Each of two half discs in a DN200 check valve needs its own closing spring. Distances are from the hinge axis, with the disc shut.

- It sits round a 16 mm sleeve on the hinge pin, in a space 64.8 mm long.
- The disc's flat back lies 9 mm upstream of the axis. Nearer than 18 mm sideways it is relieved to 13.5 mm, with a slope out to 26 mm.
- A fixed 10 mm pin runs parallel, 20 mm downstream, for the other end to bear on.
- The disc turns 85° from shut to open.
- Torque when shut: 0.65 to 1.2 N m. The disc's weight can pull 0.57 N m against it.
- It goes in slack; the fixed pin is pushed in afterwards, and the spring is caught on it by hand.
- Under water for life, 0 to 80 °C.

Quantity: 6,000 a year.

I choose a torsion coil of stainless 301 spring wire, bent in one go and stress relieved. Wire of 3 mm on a mean diameter of 21 mm, with 18.4 turns, fills the length: about 63.9 mm of the 64.8. Wound up 70° when shut, it gives 193,000 × 3⁴ × 1.22 / (64 × 21 × 18.9) ≈ 750 N mm, counting half a turn for the ends. Open, at 155°, it gives about 1.7 N m and 720 MPa, roughly half the wire's strength.

The program shows the spring as it sits with the disc shut, already wound up. Slack, as it must be bent, its hook stands 70° further back and the coil has 18.2 turns on a mean diameter of 21.2 mm.

Opening winds the coil tighter, from 18 to 17.7 mm inside, still clear of the sleeve. A pitch of 3.3 mm keeps the turns from rubbing.

The coil's outer radius is 12 mm, deeper than the disc's back, so it lies in the relief. The leg leaves it on a 10° slope, then bends to lie flat on the back and ends 80 mm out. The other end is an open hook of 5.5 mm inner radius, which can be lifted past the 10 mm pin and let down behind it.

CAD program (CadQuery, mm):

```python
"""Spring. Coil about z, the hinge axis, with upstream along +x; the long leg at its lower end, the hook for the stop pin at its upper end.
Drawn wound up, as it sits with the disc shut. Bend it with the hook 70 degrees back, clockwise seen from +z."""

from math import acos, cos, degrees, radians, sin
import cadquery as cq

LENGTH = 89  # face to face, ISO 5752
LEDGE_Z = 33
HINGE_Z = LENGTH - 33
STOP_OFFSET = 20
PIN_D = 10
BEAD_TOP = 2.4
BEAD_SQUEEZE = 0.4  # the springs alone make a disc touch the bead, 16 bar sinks it about 1
DISC_T = 12
FACE_Z = LEDGE_Z + BEAD_TOP - BEAD_SQUEEZE - HINGE_Z
BACK_Z = FACE_Z + DISC_T
WIRE_D = 3
COIL_R = 10.5
COIL_PITCH = 3.3
COIL_TURNS = 18
LEG_L = 80
LEG_X = -BACK_Z - WIRE_D / 2  # the leg lies on the disc's back
CRANK_R, CRANK_ANGLE = 7, 10  # and slopes from there down to the coil, which lies in the relief
CRANK_L = ((COIL_R + CRANK_R) * cos(radians(CRANK_ANGLE)) - CRANK_R - LEG_X) / sin(radians(CRANK_ANGLE))
FOOT_L = LEG_L - (COIL_R + CRANK_R) * sin(radians(CRANK_ANGLE)) - CRANK_L * cos(radians(CRANK_ANGLE))
HOOK_R, HOOK_ANGLE, HOOK_TIP = 7, 100, 5  # open and wider than the stop pin: it is lifted by its tip and let down behind the pin
CONTACT_R = (PIN_D + WIRE_D) / 2  # from the stop pin's axis to the wire's
CROSS_ANGLE = degrees(acos((COIL_R + CONTACT_R) / STOP_OFFSET))  # the wire crosses over from coil to hook
CROSS_L = STOP_OFFSET * sin(radians(CROSS_ANGLE))
COIL_ANGLE = CRANK_ANGLE + 360 * COIL_TURNS + 180 - CROSS_ANGLE
COIL_L = COIL_PITCH * COIL_ANGLE / 360

helix = cq.Wire.makeHelix(COIL_PITCH, COIL_L, COIL_R)
spring = (
    cq.Workplane("XZ")
    .center(COIL_R, 0)
    .circle(WIRE_D / 2)
    .sweep(helix, isFrenet=True)
    .rotate((0, 0, 0), (0, 0, 1), -CRANK_ANGLE)
)

# leg and hook: each leaves the coil straight, bends, and ends straight
# (a bend to the right has a negative radius and a negative turn)
for angle, z, way, length, radius, turn, tip in (
    (-CRANK_ANGLE, 0, -90, CRANK_L, CRANK_R, CRANK_ANGLE, FOOT_L),
    (COIL_ANGLE - CRANK_ANGLE, COIL_L, 90, CROSS_L, -HOOK_R, -HOOK_ANGLE, HOOK_TIP),
):
    outward = cq.Vector(cos(radians(angle)), sin(radians(angle)), 0)
    along = cq.Vector(cos(radians(angle + way)), sin(radians(angle + way)), 0)
    start = outward * COIL_R + cq.Vector(0, 0, z)
    end = (
        cq.Workplane(cq.Plane(start, along, (0, 0, 1)))
        .hLine(length)
        .tangentArcPoint((radius * sin(radians(turn)), radius * (1 - cos(radians(turn)))))
        .polarLine(tip, turn)
    )
    spring = spring.union(
        cq.Workplane(cq.Plane(start, outward, along)).circle(WIRE_D / 2).sweep(end)
    )

result = spring
```
